- Carries the lower end of a delivery robot's plastic neck, which staff hold when they push the robot by hand.
- Datum: rear faces of two upright tubes, at the height of one M4 screw in each. The screws are at x ±46 mm and come from inside the tubes. The space behind is open until the column's liner goes on.
- The neck has four bosses, and the head bracket carries the upper two. The lower two are at x ±84 mm, 14.3 mm behind the datum and 78.6 mm above it. Their ends face down and back, 25 degrees from level, and take 4.2 mm thread-forming screws from below.
- Load: 45 N level on each boss, when a full robot is pushed up a 10 degree ramp.
- Cables rise between the tubes, within 20 mm of centre, and cross to the neck.
- Indoors, hidden. 1,500 a year.

Two fixings 92 mm apart must carry two bosses 168 mm apart, with cables passing between. That gives a U: a crossbar 34 mm high on the tubes, and an arm 24 mm wide up to each boss. The opening between the arms is 144 mm wide, so the cables need no threading through a hole.

It is cut from 3 mm S235 and bent once. Each arm's end turns back so that it lies flat against its boss, 25 degrees from level, and the screw pulls straight.

The arm is weakest just above its corner with the crossbar, about 51 mm below the boss: 45 x 51 / (24 x 3² / 6) = 64 MPa, well under 235. The crossbar twists with 45 x 79 / (34 x 3² / 3) = 35 MPa.

The M4 holes are tapped in the sheet: 3 mm holds four threads, and that saves two nuts and a spanner behind. The boss holes are 4.8 mm, which leaves 0.3 mm round the screw for the plastic's tolerance. Zinc plating is enough for a hidden part.

The part in CadQuery (millimetres):

```python
"""Neck stay. Carries the neck's two lower bosses, 115 from the upper ones; the cables pass between its arms.

Drawn where it stands in the robot, with y to the rear and z up from the floor: the brief's datum is at y = -213, z = 1050.
"""

from math import cos, radians, sin, tan
import cadquery as cq

LEAN = 33
NECK_PULL = 25
HEAD = cq.Location((0, -249, 1209), (1, 0, 0), 90 - LEAN)
UPRIGHT_X = 46
UPRIGHT_Y = -213
NECK_BOLT = 1050


def slope(angle):
    return tan(radians(angle))


def in_head(v, depth):
    return (HEAD * cq.Location((0, v, -depth))).toTuple()[0][1:]


BRACKET_T = 3
NECK_AXIS = (0, -sin(radians(NECK_PULL)), cos(radians(NECK_PULL)))

# The tips of the neck cover's lower bosses
BOSS_X = 84
BOSS_Y, BOSS_Z = in_head(-40, 86)


def neck_stay_side(offset):
    """Foot, bend and tip of the sheet's line at that offset from its middle, as (y, z); positive is the outside of the bend."""
    y = BOSS_Y - NECK_AXIS[1] * BRACKET_T / 2
    z = BOSS_Z - NECK_AXIS[2] * BRACKET_T / 2
    wall = UPRIGHT_Y + BRACKET_T / 2
    knee = z - (y - wall) * slope(NECK_PULL)
    return [
        (wall - offset, NECK_BOLT - 14),
        (wall - offset, knee + offset * slope((90 - NECK_PULL) / 2)),
        (y + 9 + offset * NECK_AXIS[1], z + 9 * slope(NECK_PULL) + offset * NECK_AXIS[2]),
    ]


outer = neck_stay_side(BRACKET_T / 2)
inner = neck_stay_side(-BRACKET_T / 2)

# Sheet, bent with an inner radius of its thickness
stay = (
    cq.Workplane("YZ")
    .polyline(outer + inner[::-1])
    .close()
    .extrude(192 / 2, both=True)
    .edges(cq.selectors.NearestToPointSelector((0, *outer[1])))
    .fillet(2 * BRACKET_T)
    .edges(cq.selectors.NearestToPointSelector((0, *inner[1])))
    .fillet(BRACKET_T)
)

# Gap between the arms
gap = (
    cq.Workplane("XZ", origin=(0, UPRIGHT_Y - 1, NECK_BOLT + 120))
    .rect(144, 200)
    .extrude(-40)
    .edges("|Y")
    .fillet(8)
)
stay = stay.cut(gap)

# Bolts to the uprights, then to the neck's bosses
stay = (
    stay.copyWorkplane(cq.Workplane("XZ", origin=(0, UPRIGHT_Y, NECK_BOLT)))
    .pushPoints([(-UPRIGHT_X, 0), (UPRIGHT_X, 0)])
    .hole(4, BRACKET_T)
    .copyWorkplane(cq.Workplane(cq.Plane((0, BOSS_Y, BOSS_Z), (1, 0, 0), NECK_AXIS)))
    .pushPoints([(-BOSS_X, 0), (BOSS_X, 0)])
    .hole(4.8, BRACKET_T)
)

result = stay
```
